- Datum: x = 0 on the centre line of a steel rail, positive inward; y = 0 at the rail's front thread, positive to the rear.
- Support: only this rail, 40 mm wide, its corners rounded by 7.5 mm, with M5 threads at y = 0 and 410.
- Carries two label printers, 2.6 kg each. M5 screws come from below at x = 45 and 155, y = 152 and 228.
- Pump on a bracket, 1.5 kg: M4 screws from above at x = 48, y = -6 and 90.
- Label tray with conveyor, 1 kg, overhanging inward: M4 screws from below at x = 208, y = 145 and 235.
- A pump cable comes up at x = 200, y = 42.
- Labels pass from printer to conveyor, so the two must keep their heights.
- Room: x up to 258, y from -28 to 470.
- Dry service bay; 60 a year.

Everything hangs on one rail, so the shelf is a cantilever, and stiffness decides its thickness. I cut it from 4 mm S235 plate, 262 x 448 mm, and leave it flat. It is stiff enough without a folded edge, and the full 4 mm give the pump screws their threads.

Printers, pump, tray and the plate's own 3.7 kg give about 10 N m at the rail's inner edge. Over 448 x 4² / 6 = 1,195 mm³ that is 8 N/mm². But only two screws hold the plate down. If 50 mm of width beside each takes half the moment, it is about 40 N/mm² there, far below the 235 of the steel.

Clamped all along the rail, the free edge would drop about 0.3 mm; on two screws I reckon with up to 1 mm. Printers and tray sink together: their nearest screws are 53 mm apart in x, so their heights differ by about 0.2 mm, little enough for the labels. At 2 mm the plate would drop six to seven times as much.

The rail's rounded corner leaves the plate to tip over a line 12.5 mm from the two rail screws. The moment there is about 11 N m, so each holds about 440 N, which an M5 takes easily.

Printer and tray holes are clearance holes. The two pump holes are tapped M4, since their screws come from above. A 22 mm hole passes the pump cable. The plate is powder-coated.

The part in build123d (millimetres):

```python
"""Printer shelf. Its top lies on z = 0. x and y are the cabinet's: the brief's x is 640 less this x, and its y is this y less 470."""

from types import SimpleNamespace as Sizes
from build123d import *

CLEAR = {2: 2.4, 2.5: 2.9, 3: 3.4, 4: 4.5, 5: 5.5, 6: 6.6, 8: 9, 10: 11}


def grid(xs, ys):
    return [(x, y) for x in xs for y in ys]


def both(size):
    return (-size, size)


def around(at, points):
    return [(at[0] + x, at[1] + y) for x, y in points]


def fixing(points, way, size, length):
    """Screws whose heads bear at these points of the cabinet, on a face that looks along way."""
    return Sizes(points=points, way=way, size=size, length=length)


BACKWARD = (0, 1, 0)
FRONTWARD = (0, -1, 0)
UPWARD = (0, 0, 1)
DOWNWARD = (0, 0, -1)
HALF = 700
DEPTH = 1040
SHEET = 1.5
WALL_Y = 10
LOW_SEAM = 570
HOOD_EDGE = 1565
HIGH_SEAM = 1790
SIDE_TOP = 2290
SIDE_FRONT = 290
SILL = 1585
SHELF_T = 2
SHELF_ENDS = {-1: -62, 1: 165}
BACKER_AT = {hand: (end + hand * 30, 705) for hand, end in SHELF_ENDS.items()}
BACKER_SCREWS = grid([29], both(103))
BACKER_THREADS = [p for hand, at in BACKER_AT.items() for p in around(at, [(hand * x, z) for x, z in BACKER_SCREWS])]
DECK_ROW, SHELF_ROW = (z for _, z in BACKER_THREADS[:2])
WALL_NUTS = grid(both(600), (DECK_ROW, SHELF_ROW)) + grid((-360, 410), [DECK_ROW])
TUBE = 40
FRAME_X = 640
SHIM = (5.5, 15, 3)
LEG_Y, MAIN_Y, REAR_Y = WALL_Y + SHEET + TUBE / 2, SIDE_FRONT + SHEET + SHIM[2] + TUBE / 2, DEPTH - SHEET - TUBE / 2
BOTTOM_Z, MID_Z, HOOD_Z, UPPER_Z, TOP_Z = 110, LOW_SEAM - SHEET - TUBE / 2, SILL + SHEET + TUBE / 2, HIGH_SEAM - TUBE / 2, 2280
PLATE_RAILS = (150, 900)
CEILING_RAILS = (150, 900)
HOOD_RAILS = (-255, -12)
ROOF_RAILS = (70, REAR_Y)
BULKHEAD_RAIL = (616, MID_Z - 3)
RAIL_HOLES = (-500, -170, 170, 500)
CEILING = UPPER_Z - TUBE / 2 - SHEET
LINER_FRONT = 170
BAY_X = 380
BAY_Y = 440
PORT_PLATE_T = 3
BASE_FLOOR_T = 3
BASE_Z = BOTTOM_Z + TUBE / 2 + BASE_FLOOR_T
HATCH_AT = (660, 1200)
PRINTER_RAIL_Z, PRINTER_SHELF_T, PRINTERS = 1007, 4, (-38, 38)
PUMP_X = 568
PUMP_AT = (512, 1090)
PUMP_FEET = grid(both(48), [24])
PUMP_LEAD = (440, 512)
ROOF_Z = TOP_Z + TUBE / 2
BULKHEAD_TOP = BULKHEAD_RAIL[1] - TUBE / 2
EARTH_X = 59
POST_EARTH_Z = 330
PANEL_SWITCH_AT = (MAIN_Y, 250)
SWITCH_T = 12.5
SWITCH_SCREWS = grid([0], both(20))
DRIP_TRAY_T = 20
DRIP_TRAY_Z = MID_Z - TUBE / 2 - DRIP_TRAY_T
FIX = Sizes(
    magnets=[fixing([(s * (HALF - SHEET), y, z) for y in (170, 880) for z in (BOTTOM_Z, MID_Z)], (s, 0, 0), 5, 45) for s in both(1)],
    bulkhead=[fixing([(x, BULKHEAD_RAIL[0], BULKHEAD_TOP - SHEET) for x in RAIL_HOLES], DOWNWARD, 5, 10), fixing([(x, BULKHEAD_RAIL[0], BASE_Z + SHEET) for x in RAIL_HOLES], UPWARD, 5, 8)],
    guards=[fixing([(s * (FRAME_X + TUBE / 2 + SHEET), y, z) for y in (680, 970) for z in (BOTTOM_Z, MID_Z)], (s, 0, 0), 5, 10) for s in both(1)],
    panel_switches=[fixing([(s * (FRAME_X + TUBE / 2 + SWITCH_T), *p) for p in around(PANEL_SWITCH_AT, SWITCH_SCREWS)], (s, 0, 0), 4, 16) for s in both(1)],
    drip_tray=[fixing([(x, REAR_Y, DRIP_TRAY_Z) for x in RAIL_HOLES], DOWNWARD, 5, 30)],
    earth=[fixing([(EARTH_X, PLATE_RAILS[1], MID_Z - TUBE / 2 - 1)], DOWNWARD, 4, 6), *(fixing([(s * (FRAME_X + TUBE / 2 + 1), REAR_Y, POST_EARTH_Z)], (s, 0, 0), 4, 6) for s in both(1))],
    middle_side=[fixing([(s * FRAME_X, y, z) for s in both(1) for z in (700, 1180, 1500)], way, 5, length) for y, way, length in ((SIDE_FRONT, FRONTWARD, 16), (DEPTH, BACKWARD, 10))],
    upper_side=[fixing([(s * FRAME_X, y, (HIGH_SEAM + 1 + SIDE_TOP) / 2 + z) for s in both(1) for z in both(170)], way, 5, length) for y, way, length in ((SIDE_FRONT, FRONTWARD, 16), (DEPTH, BACKWARD, 10))],
    hood_side=[fixing([(s * FRAME_X, y, ROOF_Z + SHEET) for s in both(1) for y in (100, 220)], UPWARD, 5, 10), fixing([(s * FRAME_X, y, HOOD_EDGE) for s in both(1) for y in (-180, -40)], DOWNWARD, 5, 10)],
    rear=[fixing([(x, DEPTH, z) for x in RAIL_HOLES for z in (BOTTOM_Z, MID_Z, UPPER_Z, TOP_Z)], BACKWARD, 5, 10)],
    roof=[fixing([(x, y, ROOF_Z + SHEET) for x in RAIL_HOLES for y in ROOF_RAILS], UPWARD, 5, 10)],
    base_floor=[fixing([(x, y, BASE_Z) for x in both(RAIL_HOLES[-1]) for y in (LEG_Y, REAR_Y)], UPWARD, 5, 10)],
    ceiling=[fixing([(x, y, CEILING) for x in (-500, -170, 170) for y in CEILING_RAILS], DOWNWARD, 5, 10)],
    chamber_fans=[fixing([(x, y, HIGH_SEAM + SHEET + 3) for x in RAIL_HOLES for y in CEILING_RAILS], UPWARD, 5, 10)],
    bench_fan=[fixing([(x, y, HOOD_Z + TUBE / 2 + 3) for x in both(RAIL_HOLES[-1]) for y in HOOD_RAILS], UPWARD, 5, 10)],
    sill=[fixing([(x, HOOD_RAILS[0], SILL - SHEET) for x in RAIL_HOLES], DOWNWARD, 5, 10)],
    light=[fixing([(x, HOOD_RAILS[1], SILL - SHEET - 8) for x in RAIL_HOLES], DOWNWARD, 5, 16)],
    wall_foot=[fixing([(x, WALL_Y, 582) for x in both(FRAME_X)], FRONTWARD, 5, 10)],
    printer_shelf=[fixing([(FRAME_X, y, PRINTER_RAIL_Z + TUBE / 2 + PRINTER_SHELF_T) for y in (470, 880)], UPWARD, 5, 10)],
    port_plate=[fixing([(x, LINER_FRONT - PORT_PLATE_T, z) for x in both(608) for z in (680, 1000, 1300)], FRONTWARD, 5, 8)],
    **{name: [fixing([(x, WALL_Y - SHELF_T, z) for x, z in points if z == row], FRONTWARD, 5, length) for points, length in ((WALL_NUTS, 8), (BACKER_THREADS, 10))]
       for name, row in (("deck", DECK_ROW), ("shelves", SHELF_ROW))},
)
DOWN = (Align.CENTER, Align.CENTER, Align.MAX)
CUT = Mode.SUBTRACT


def top(z):
    return Pos(0, 0, z)


def facing(way, at):
    """A face through at that looks along way."""
    return Location(Plane(at, z_dir=way))


def holes(face, points, d, depth):
    with Locations(*[face * Pos(*p) for p in points]):
        Cylinder(d / 2, depth, align=DOWN, mode=CUT)


def outline(points):
    """A sketch through corners (x, y) or (x, y, radius)."""
    area = sum(a[0] * b[1] - b[0] * a[1] for a, b in zip(points, [*points[1:], points[0]]))
    with BuildSketch() as sketch:
        Polygon(*[p[:2] for p in (points if area > 0 else points[::-1])], align=None)
        for x, y, radius in (p for p in points if len(p) > 2 and p[2]):
            fillet(sketch.vertices().sort_by_distance((x, y, 0))[0], radius)
    return sketch.sketch


def rectangle(x0, x1, y0, y1, r=0):
    return [(x0, y0, r), (x1, y0, r), (x1, y1, r), (x0, y1, r)]


def prism(points, z0, z1, mode=Mode.ADD, on=Plane.XY):
    extrude(on.offset(z0) * outline(points), z1 - z0, dir=on.z_dir, mode=mode)


def block(x0, x1, y0, y1, z0, z1, r=0, mode=Mode.ADD):
    prism(rectangle(x0, x1, y0, y1, r), z0, z1, mode)


def holes_for(place, fixings, depth=4):
    """Clearance holes for these fixings, in a piece that stands at place."""
    for fix in fixings:
        with Locations(*[place.inverse() * facing(fix.way, p) for p in fix.points]):
            Cylinder(CLEAR[fix.size] / 2, 2 * depth, mode=CUT)


HALF_TUBE = TUBE / 2
PRINTER_SHELF_Z, PRINTER_X, PRINTER_SCREWS = PRINTER_RAIL_Z + TUBE / 2 + PRINTER_SHELF_T, 555, [(-70, 0), (40, 0)]
TRAY_X, TRAY_SCREWS = BAY_X + 36, grid([16], both(45))
PUMP_BRACKET_SCREWS = [(PUMP_X + out, PUMP_AT[0] + y) for y, out in PUMP_FEET]

with BuildPart() as shelf:
    t = PRINTER_SHELF_T
    block(BAY_X + 18, FRAME_X + HALF_TUBE, BAY_Y + 6, 894, -t, 0, 4)
    holes(top(0), PUMP_BRACKET_SCREWS, 4, t)
    holes(top(0), [PUMP_LEAD], 22, t)
    holes(top(0), [p for y in PRINTERS for p in around((PRINTER_X, HATCH_AT[0] + y), PRINTER_SCREWS)], CLEAR[5], t)
    holes(top(0), around((TRAY_X, HATCH_AT[0]), TRAY_SCREWS), CLEAR[4], t)
    holes_for(top(PRINTER_SHELF_Z), FIX.printer_shelf)

result = shelf.part
```
